Behind a robot's elbow, under a cover, a plug-in junction block of 175 g has to hang from the casting's rear face. Take the midpoint between two M4 threads in that face, 30 mm apart on a level line, as the datum. The block's top must hang 12 mm below it, with its two M4 threads 66 mm behind the face and 15 mm to either side. A cable clip with an M6 screw belongs 26 mm behind the face and 5 mm to the left, seen from behind, under the same surface as the block. An opening for the leads starts 15 mm below the datum, and the cover leaves 10 mm above it. The elbow swings fast all day; 300 a year.

One angle of sheet does it: a short leg on the casting and a shelf that points back. The shelf's underside lies 12 mm below the threads and so stays 3 mm above the opening.

The leg is 19 mm high and ends 7 mm above the threads, under the cover's 10 mm. With the holes 12 mm from the corner, the screw heads stay off the bend. The shelf is 80 mm long, 14 mm past the block's screws, and 50 mm wide.

The block's screws go down through the shelf. The clip's screw comes from below. Its hole is drilled for a self-clinching M6 nut on top, so it needs no second spanner.

I use 2 mm DC01, laser-cut and bent once with a 2 mm inner radius, then zinc plated.

The model, in build123d:

```python
"""Junction bracket. The shelf points to -x from the housing's rear face, x = 0. Its underside is z = 0, 12 mm below the midpoint between the housing's two threads."""

import math
from typing import NamedTuple
from build123d import *

PITCH = {3: 0.5, 4: 0.7, 5: 0.8, 6: 1, 8: 1.25, 10: 1.5, 12: 1.75, 16: 2}  # metric coarse threads
TAP_DRILL = {3: 2.5, 4: 3.3, 5: 4.2, 6: 5, 8: 6.8, 10: 8.5, 12: 10.2}
CLEARANCE = {3: 3.4, 4: 4.5, 5: 5.5, 6: 6.6, 8: 9, 10: 11, 12: 13.5, 16: 18}
CLINCH = {3: (4.2, 6.3, 1.5), 4: (5.4, 7.9, 2), 6: (8.7, 11, 4)}  # self-clinching nuts: hole, body, height
DRILL_POINT = 140
STOCK = 3  # on the machined faces of castings
DRAFT = 1.5
LEAD_IN = 0.6  # chamfer at the mouth of each seat
RING_LEAD = 30  # degrees, of the lead-in for an O-ring


def facing(way, x=0, y=0, z=0):
    """The plane through a point that looks along way: "+x", "-y" and so on."""
    normal = Vector(*(float(way[1] == name) for name in "xyz")) * (1 if way[0] == "+" else -1)
    return Plane((x, y, z), x_dir=(0, 1, 0) if way[1] == "x" else (1, 0, 0), z_dir=normal)


CENTRE = [(0, 0)]


class Bore(NamedTuple):
    """Stepped round seats under the plane at: (diameter, depth), widest first. Depth 0 is a spot face; metal up to above over the plane goes too."""
    at: Plane
    steps: list
    above: float = STOCK + 1


class LeadIn(NamedTuple):
    """The cone that squeezes an O-ring into a bore of diameter d, under the plane at."""
    at: Plane
    d: float


class Spigot(NamedTuple):
    """A round register of diameter d and that length under the plane at, cut free out to around."""
    at: Plane
    d: float
    length: float
    around: float
    above: float = STOCK + 1


class Pocket(NamedTuple):
    """A rectangle with round corners, cut to depth under the plane at; depth 0 only faces it."""
    at: Plane
    width: float
    height: float
    corner: float
    depth: float = 0
    above: float = STOCK + 1


class Holes(NamedTuple):
    """Holes at spots of the plane at. kind: "drilled", "reamed" or "tapped" (d and depth are then the thread's); sink: (diameter, depth) of a counterbore."""
    at: Plane
    spots: list
    d: float
    depth: float
    kind: str = "drilled"
    through: bool = True
    sink: tuple = ()
    above: float = 0

    def places(self, lift=0):
        """Where a screw's head bears: on the counterbore's floor or the face, or lift above it."""
        return [self.at.location * Pos(x, y, lift - (self.sink[1] if self.sink else 0)) for x, y in self.spots]


def cleared(at, spots, size, depth, sink=(), above=0):
    return Holes(at, spots, CLEARANCE[size], depth, "drilled", True, sink, above)


def clinched(at, spots, size, thick):
    """Holes in sheet for self-clinching nuts, which sit on its back."""
    return Holes(at, spots, CLINCH[size][0], thick)


CLIP_BAND = 2.5
CLIP_REACH = 10
LEADS = 12
SHEET = 2
REAR_NEAR = -33
REAR_FAR = 60
REAR_LOW = 98
REAR_TOP = 222
REAR_MID = ((REAR_NEAR + REAR_FAR) / 2, (REAR_LOW + REAR_TOP) / 2)
SHELF_LONG = 80
SHELF_WIDE = 50
SHELF_HIGH = 19
SHELF_SPOTS = [(-15, 12), (15, 12)]
JUNCTION_SPOTS = [(-66, -15), (-66, 15)]
JUNCTION_HOLES = cleared(Plane.XY.offset(SHEET), JUNCTION_SPOTS, 4, SHEET)
LEAD_CLIP_HOLE = clinched(Plane((-26, LEADS / 2 + CLIP_BAND + CLIP_REACH - REAR_MID[0], 0), x_dir=(0, 1, 0), z_dir=(0, 0, -1)), CENTRE, 6, SHEET)


def outline(points):
    """A polygon; a third number rounds that corner."""
    with BuildSketch() as shape:
        Polygon(*[point[:2] for point in points], align=None)
        for u, v, *radius in points:
            if radius:
                fillet(shape.vertices().sort_by_distance((u, v, 0))[0], radius[0])
    return shape.sketch


def plate(width, height, corner=0, x=0, y=0):
    with BuildSketch() as shape:
        with Locations((x, y)):
            if 2 * corner == width:
                SlotOverall(height, width, rotation=90)
            elif corner:
                RectangleRounded(width, height, corner)
            else:
                Rectangle(width, height)
    return shape.sketch


def spun(points, at=Plane.XY, hollow=False):
    """A round solid about the normal of at, from (radius, height, rounding); closed along the axis unless hollow."""
    if not hollow:
        points = [*([(0, points[0][1])] if points[0][0] else []), *points, *([(0, points[-1][1])] if points[-1][0] else [])]
    with BuildPart() as solid:
        revolve(Plane.XZ * outline(points), Axis.Z)
    return solid.part.solid().moved(at.location)


def raised(sketch, at, height, edge=0, draft=DRAFT):
    """A sketch raised from the plane at with draft, its far edge rounded."""
    with BuildPart() as solid:
        extrude(sketch, height, dir=(0, 0, 1), taper=draft)
        if edge:
            fillet(solid.faces().sort_by(Axis.Z)[-1].edges(), edge)
    return solid.part.solid().moved(at.location)


def seat_profile(bore):
    """(radius, height) down a Bore, with the lead-in of each seat."""
    points, top = [], bore.above
    for k, (d, depth) in enumerate(bore.steps):
        lead = lead_in(bore, k)
        mouth = -bore.steps[k - 1][1] if k else 0
        if lead:
            points += [(d / 2 + lead, top)] * (top > mouth) + [(d / 2 + lead, mouth), (d / 2, mouth - lead)]
        else:
            points.append((d / 2, top))
        points.append((d / 2, -depth))
        top = -depth
    return points


def lead_in(bore, k):
    """The chamfer at the mouth of a Bore's step k: none on a spot face, nor where no face is cut round the mouth."""
    d, depth = bore.steps[k]
    return LEAD_IN if depth and (bore.steps[k - 1][0] - d > 3 if k else not bore.above) else 0


def drill_depth(holes):
    """How deep the drill's full diameter goes."""
    if holes.through or holes.kind == "drilled":
        return holes.depth
    return holes.depth + (2 * PITCH[holes.d] if holes.kind == "tapped" else 1)


def drill_size(holes):
    return {"drilled": holes.d, "tapped": TAP_DRILL.get(holes.d), "reamed": round(holes.d - (0.2 if holes.d <= 13 else 0.5), 1)}[holes.kind]


def drill_point(d):
    return d / 2 / math.tan(math.radians(DRILL_POINT / 2))


def hole_profile(holes):
    r, top = holes.d / 2, holes.above + (STOCK if holes.sink else 0)
    points = [(holes.sink[0] / 2, top), (holes.sink[0] / 2, -holes.sink[1]), (r, -holes.sink[1])] if holes.sink else [(r, top)]
    points.append((r, -holes.depth))
    if not holes.through:
        drill, deep = drill_size(holes), drill_depth(holes)
        points += [(drill / 2, -holes.depth), (drill / 2, -deep)] * (deep > holes.depth) + [(0, -deep - drill_point(drill))]
    return points


def cuts(*features):
    """The solids that features take out of a piece."""
    solids = []
    for f in features:
        if isinstance(f, Bore):
            solids.append(spun(seat_profile(f), f.at))
        elif isinstance(f, LeadIn):
            deep = LEAD_IN / math.tan(math.radians(RING_LEAD))
            solids.append(spun([(f.d / 2 + 2 * LEAD_IN, deep), (f.d / 2 - LEAD_IN, -2 * deep)], f.at))
        elif isinstance(f, Spigot):
            solids.append(spun([(f.d / 2, f.above), (f.around / 2, f.above), (f.around / 2, -f.length), (f.d / 2, -f.length)], f.at, hollow=True))
        elif isinstance(f, Pocket):
            solids.append(raised(plate(f.width, f.height, f.corner), f.at.offset(-f.depth), f.depth + f.above, draft=0))
        else:
            hole = spun(hole_profile(f))
            solids += [hole.moved(f.at.location * Pos(x, y)) for x, y in f.spots]
    return solids


def angle_section(long, high, thick):
    """Sheet bent once, inner radius = thickness: a leg along +u and a leg along +v from the outer corner."""
    return outline([(0, 0, 2 * thick), (long, 0), (long, thick), (thick, thick, thick), (thick, high), (0, high)])


with BuildPart() as bracket:
    extrude(Plane((0, 0, 0), x_dir=(-1, 0, 0), z_dir=(0, 1, 0)) * angle_section(SHELF_LONG, SHELF_HIGH, SHEET), SHELF_WIDE / 2, both=True)
    add(cuts(JUNCTION_HOLES, LEAD_CLIP_HOLE, cleared(facing("+x"), SHELF_SPOTS, 4, SHEET)), mode=Mode.SUBTRACT)

result = bracket.part
```
